Background: a small gearmotor pitches a robot's hand through one pair of spur gears. This is the gear on the motor's shaft.

- Wheel: module 0.8, 36 teeth, 20 degrees, 5 mm wide, with its axis 21.6 mm from the motor's. The hand must turn at half the motor's speed.
- Shaft: 4 mm, ending 16 mm from the motor's face, with a flat 1.5 mm from its axis that begins at 4.5 mm.
- The wheel's teeth begin 6 mm from the motor's face.
- A guard leaves a radius of 8.7 mm round the teeth and 6.7 mm beyond them, up to 6.7 mm past the teeth.
- Torque 0.75 N m, 1.5 at peak, in both directions. Nothing else keeps the gear from sliding off the shaft.
- 20 a year, for dry indoor use.

Half speed against 36 teeth means 18 teeth, which also fits the 21.6 mm centres: 0.8 x (36 + 18) / 2. At 20 degrees, 18 teeth are just enough to avoid undercut.

At peak, the tooth force is 1.5 / 0.0072 = 208 N, and bending at the root about 180 MPa. That asks for a tough steel, so I take 42CrMo4, turned and hobbed.

The teeth are 5 mm wide like the wheel's. Beyond them stands a hub, 12 mm across and 6 mm long, which stays 0.7 mm inside the guard. The bore is D-shaped, so the shaft's flat takes the torque over 10 mm, less the 3 mm where the set screw's hole cuts through the bore's flat. An M3 set screw in the hub presses on the flat and only has to keep the gear from sliding. It sits 14 mm from the motor's face, still on the shaft.

The part in CadQuery (millimetres):

```python
"""Wrist pinion. Its teeth begin at z = 0, which lies 6 mm from the motor's face; the hub points away from the motor."""

import math
import cadquery as cq

SLIP = 0.02  # play between a shaft and its bore, across
SHAFT_FLAT = {4: 1.5, 5: 2, 6: 2.5, 8: 3}  # from the axis, by the shaft's diameter
WRIST_PINION = (0.8, 18, 5, 4, 12, 6, 3)  # driven by the shaft's flat; a set screw keeps this one in place
PRESSURE_ANGLE, BACKLASH = 20, 0.08


def sin(degrees):
    return math.sin(math.radians(degrees))


def cos(degrees):
    return math.cos(math.radians(degrees))


def polar(r, degrees):
    return r * cos(degrees), r * sin(degrees)


def d_bore(d, start, end):
    """The broached bore for a motor's flatted shaft."""
    r, flat = (d + SLIP) / 2, SHAFT_FLAT[d] + SLIP / 2
    y = math.sqrt(r**2 - flat**2)
    return (
        cq.Workplane("XY", origin=(0, 0, start))
        .moveTo(flat, -y)
        .lineTo(flat, y)
        .threePointArc((-r, 0), (flat, -y))
        .close()
        .extrude(end - start)
    )


def for_set_screw(z, d, dia, bore):
    """A cross hole from the +x side of a round of this diameter, into its bore."""
    depth = round(dia / 2 - min(SHAFT_FLAT[bore], math.sqrt(bore**2 - d**2) / 2) + 0.05, 1)
    return cq.Workplane("YZ", origin=(dia / 2 + 1, 0, z)).circle(d / 2).extrude(-(depth + 1.01))


m, z, face, bore, hub, hub_h, fixing = WRIST_PINION

pitch_r = m * z / 2
base_r, tip_r, root_r = pitch_r * cos(PRESSURE_ANGLE), pitch_r + m, pitch_r - 1.25 * m
involute = lambda r: math.degrees(math.tan(math.acos(base_r / r)) - math.acos(base_r / r))
half = lambda r: math.degrees((math.pi * m / 2 - BACKLASH) / (2 * pitch_r)) + involute(pitch_r) - involute(r)
low_r = max(base_r, root_r)
mid_r = (low_r + tip_r) / 2
step = 360 / z

outline = cq.Workplane("XY").moveTo(*polar(root_r, -half(low_r)))
for k in range(z):
    a = k * step
    outline = (
        outline.lineTo(*polar(low_r, a - half(low_r)))
        .threePointArc(polar(mid_r, a - half(mid_r)), polar(tip_r, a - half(tip_r)))
        .threePointArc(polar(tip_r, a), polar(tip_r, a + half(tip_r)))
        .threePointArc(polar(mid_r, a + half(mid_r)), polar(low_r, a + half(low_r)))
        .lineTo(*polar(root_r, a + half(low_r)))
        .threePointArc(polar(root_r, a + step / 2), polar(root_r, a + step - half(low_r)))
    )
wheel = outline.close().extrude(face)

height = face + hub_h
wheel = wheel.union(cq.Workplane("XY").circle(hub / 2).extrude(height).faces(">Z").edges().chamfer(0.2))

result = wheel.cut(d_bore(bore, 0, height)).cut(for_set_screw(face + hub_h / 2, fixing, hub, bore))
```
